We need the shaft that joins a joint motor's rotor to its sun gear. Heights run forward from the drive's rear face.

- Rotor hub: bore 15.00, from 10 to 15.3, pushed on from behind.
- Ball bearings: 15 x 24 x 5 starting at 16.3, and 12 x 21 x 5 starting at 29.8. Both are fitted by their inner rings.
- Sun gear: its shank enters from the front. It is 6.53 across from 22.2 to 29.2, then 6.98 up to the gear's shoulder at 36.2.
- Encoder magnet: 6 across and 2.5 thick, on the axis, with its rear face at 8. It must stand clear of the steel.

Peak torque is 6.7 N m, at up to 3,900 rpm. The bearing seats must keep their size once the gear is in. Inside the drive it is dry and warm. We build 900 a year.

Everything here depends on two bearing seats and a gear bore that share one axis, so I turn all three in one chucking, from 42CrMo4.

The shaft runs from 10 to 36.2. A 17.5 mm collar, 1 mm wide, separates the hub from the rear bearing and is a shoulder for both. The hub's seat is 15.03 with a straight knurl, to carry the torque. The rear bearing's seat is 15.01 and the front one's 12.00.

The gear is gripped only in a 6.5 mm bore that ends at 28.8. That grip lies between the bearings, which end at 21.3 and begin at 29.8, so it doesn't swell their seats. Ahead of it the bore opens to 7 mm and only guides the shank.

Between hub and gear the thinnest section is 14.2 outside and 6.5 inside: 6.7 N m gives about 12 MPa in shear. A pocket 0.5 deep centres the magnet, and leaves 2 mm of it standing clear. The finish is oil.

The part in build123d (millimetres):

```python
"""Large rotor shaft. The hub's seat has a straight knurl."""

import math
from types import SimpleNamespace
from build123d import *

LEAD = 0.4  # lead-in chamfer
BOND = 0.05  # glue gap on a diameter
TIGHT = 0.03  # interference of a press fit
K5 = 0.01
LARGE = SimpleNamespace(
    name="Large", od=112, front=65.5, face=67, fins=(18, 10, 51.5),  # fins: start, grooves, root radius; inside a link's barrel they are packed with heat-conducting paste
    bore=100, stack=(12, 27), coils=6, gap_d=75, rotor_bore=62, rim=2.5, slots=24, poles=28,  # frameless motor
    web=(34, 35.8), boss=28, rear_bearing=(15, 24, 16.3), front_bearing=(12, 21, 29.8),  # rotor bearings: bore, outside, z
    hub_web=(13.3, 15.3), sun_shank=(7, 14), gear_bore=94, output_bearing=(80, 96, 55, 8), shoulder=53.6, cap=3.5,
    mount=4, threads=(9.5, 8.5), front_circle=(106, 6, 30), rear_circle=106, bolt=5, bolt_circle=36, pilot=12,
    dowel=5, dowels=3, dowel_hole=5.02, board=76,  # three fitted hard pins carry the peak torque alone, at 2.35 kN each
    socket=(24, 9.5, 12), nose=(21, 7.5, 8),  # XT60 with two signal pins: wide, high, deep
    head=(27, 11, 7), ways=8, lug=(3, 12, 0, 15.5),  # the plug's head: wide, thick, z; its lug: screw, length, y, z
    ratio=20, rated=46, peak=127)
BALL_BEARING_WIDTH = 5
MAGNET = 6, 2.5
MAGNET_Z, HUB_Z = 8, 10  # face of the rotor's encoder magnet, which stands clear of the steel shaft; end of that shaft
SUN_SEAT = 6.5, 7  # the sun is pressed in only between the rotor's bearings, so that their seats keep their size: diameter, length
SUN_HEX, HEX_PILOT = (4.5, 5), (4.6, 6.5)  # a hexagon socket in the small rotor shaft drives that reducer's sun: across flats, depth; the hole that it is broached from
X, Y, Z = Vector(1, 0, 0), Vector(0, 1, 0), Vector(0, 0, 1)
CUT = Mode.SUBTRACT


def polar(r, angle):
    return r * math.cos(math.radians(angle)), r * math.sin(math.radians(angle))


def bolt_circle(d, count=6, start=0):
    return [polar(d / 2, start + 360 * k / count) for k in range(count)]


def chamfered(points):
    """The corners (r, z) of a half section; (r, z, c) is a corner chamfered by c."""
    out = []
    for before, p, after in zip([points[-1], *points], points, [*points[1:], points[0]]):
        for other in (before, after) if len(p) > 2 else (None,):
            step = p[2] / math.dist(p[:2], other[:2]) if other else 0
            out.append(tuple(a + step * (b - a) for a, b in zip(p[:2], other or p)))
    return out


def half_section(points):
    return Face(Wire.make_polygon([(r, 0, z) for r, z in chamfered(points)]))


def outline(*corners):
    """A polygon; (u, v, r) is a corner rounded to r."""
    edges, ends = [], []
    for before, p, after in zip([corners[-1], *corners], corners, [*corners[1:], corners[0]]):
        at = Vector(*p[:2])
        a, b = (Vector(*before[:2]) - at).normalized(), (Vector(*after[:2]) - at).normalized()
        half, r = math.acos(a.dot(b)) / 2, p[2] if len(p) > 2 else 0
        ends.append((at + a * (r / math.tan(half)), at + (a + b).normalized() * (r / math.sin(half) - r) if r else None, at + b * (r / math.tan(half))))
    for (start, middle, end), following in zip(ends, [*ends[1:], ends[0]]):
        edges += [Edge.make_three_point_arc(start, middle, end)] if middle is not None else []
        edges += [Edge.make_line(end, following[0])] if (end - following[0]).length > 1e-6 else []
    return Face(Wire(edges))


def hexagon(flats):
    return outline(*bolt_circle(flats / math.cos(math.pi / 6)))


def on(axis, at, *faces):
    """Sketches laid square to an axis: (u, v) are (y, z) on X, (x, z) on Y and (x, y) on Z."""
    plane = Plane.YZ.offset(at) if axis == X else Plane.XZ.offset(-at) if axis == Y else Plane.XY.offset(at)
    return [plane.location * face for face in faces]


def prism(axis, a, b, *faces, mode=Mode.ADD):
    """Extrudes the sketches from a to b along the axis."""
    extrude(on(axis, min(a, b), *faces), abs(b - a), axis, mode=mode)


def rotor_shaft_profile(s):
    (rear, _, z0), (front, _, z1), (shank, deep) = s.rear_bearing, s.front_bearing, s.sun_shank
    seat, collar, start, end = (rear + TIGHT) / 2, rear / 2 + 1.25, HUB_Z, s.web[1] + 0.4
    pocket, floor, ledge = ((MAGNET[0] + 2 * BOND) / 2, MAGNET_Z + MAGNET[1]), end - deep - 2, end - deep + SUN_SEAT[1] - 0.4
    if s is LARGE:
        bore = [(shank / 2, end), (shank / 2, ledge), (SUN_SEAT[0] / 2, ledge), (SUN_SEAT[0] / 2, floor)]
    else:
        bore = [(HEX_PILOT[0] / 2, end, LEAD), (HEX_PILOT[0] / 2, end - HEX_PILOT[1]), (shank / 2, end - HEX_PILOT[1]), (shank / 2, floor)]
    return [(pocket[0], start), (seat, start, LEAD), (seat, s.hub_web[1]), (collar, s.hub_web[1]), (collar, z0), ((rear + K5) / 2, z0), ((rear + K5) / 2, z0 + BALL_BEARING_WIDTH + 0.6),
            (rear / 2 - 0.4, z0 + BALL_BEARING_WIDTH + 1), (rear / 2 - 0.4, z1), (front / 2, z1), (front / 2, end, LEAD), *bore, (1.5, floor), (1.5, pocket[1]), pocket]


s = LARGE

with BuildPart() as shaft:
    revolve(half_section(rotor_shaft_profile(s)), Axis.Z)
    if s is not LARGE:
        end = max(p[1] for p in rotor_shaft_profile(s))
        prism(Z, end - SUN_HEX[1], end, hexagon(SUN_HEX[0]), mode=CUT)

result = shaft.part
```
